A prosthetic knee reads its angle with a Hall sensor that looks through a closed cap at a disc magnet, 6 mm across and 2.5 mm thick, magnetised across its diameter. This part carries that magnet on the hardened steel axle and turns with it through 135°. From the axle's end face, a 4 mm hole goes 6 mm in; outward lies a round room 13 mm across that ends at the cap's wall 4.2 mm away, and the axle can float 0.1 mm either way. The steel must not short the magnet's field, and 1,000 are wanted each year.

The field decides the material: aluminium doesn't conduct it, so a 1.2 mm floor of 6061 keeps the magnet off the steel. The part is round throughout and is turned from bar in two chuckings.

A peg of 3.94 mm, 5 mm long, goes into the axle's 4 mm hole and leaves a thin film for adhesive. The collar is 9 mm across and 2.7 mm thick, well inside the 13 mm room.

The magnet lies in a seat 6.1 mm wide and 1.5 mm deep, which centres it on the axis. It stands 1 mm out of the rim, so its face is 3.7 mm from the axle's end. That leaves 0.5 mm to the cap, or 0.4 mm when the axle has floated outward: close to the sensor, but never rubbing.

The model, in FreeCAD:

```python
"""Magnet holder. z runs outward along the axle from its middle, so the axle's end face lies at z = AXLE_HALF."""

import FreeCAD as App
import Part
from FreeCAD import Vector

LEAD = 0.4  # lead-in chamfer
AXLE_HALF = 30.3
MAGNET_D = 6
MAGNET_Z = AXLE_HALF + 1.2
HOLDER_PEG_D = 4
HOLDER_PEG_L = 5
HOLDER_RIM = 1.5
MAGNET_SEAT = Part.makeCylinder((MAGNET_D + 0.1) / 2, HOLDER_RIM, Vector(0, 0, MAGNET_Z))


def turned(r, z0, z1, lead_z):
    """A cylinder about z from z0 to z1, with a chamfer at its end at lead_z."""
    body = Part.makeCylinder(r, z1 - z0, Vector(0, 0, z0))
    return body.makeChamfer(LEAD, [e for e in body.Edges if abs(e.CenterOfMass.z - lead_z) < 0.01])


# Keeps the encoder's magnet off the steel axle, which would short its field
peg, end, rim = HOLDER_PEG_D / 2 - 0.03, AXLE_HALF - HOLDER_PEG_L, MAGNET_Z + HOLDER_RIM
p = turned(peg, end, AXLE_HALF, end).fuse(turned(4.5, AXLE_HALF, rim, rim))
p = p.cut(MAGNET_SEAT).removeSplitter()

result = p
Part.show(result)
```
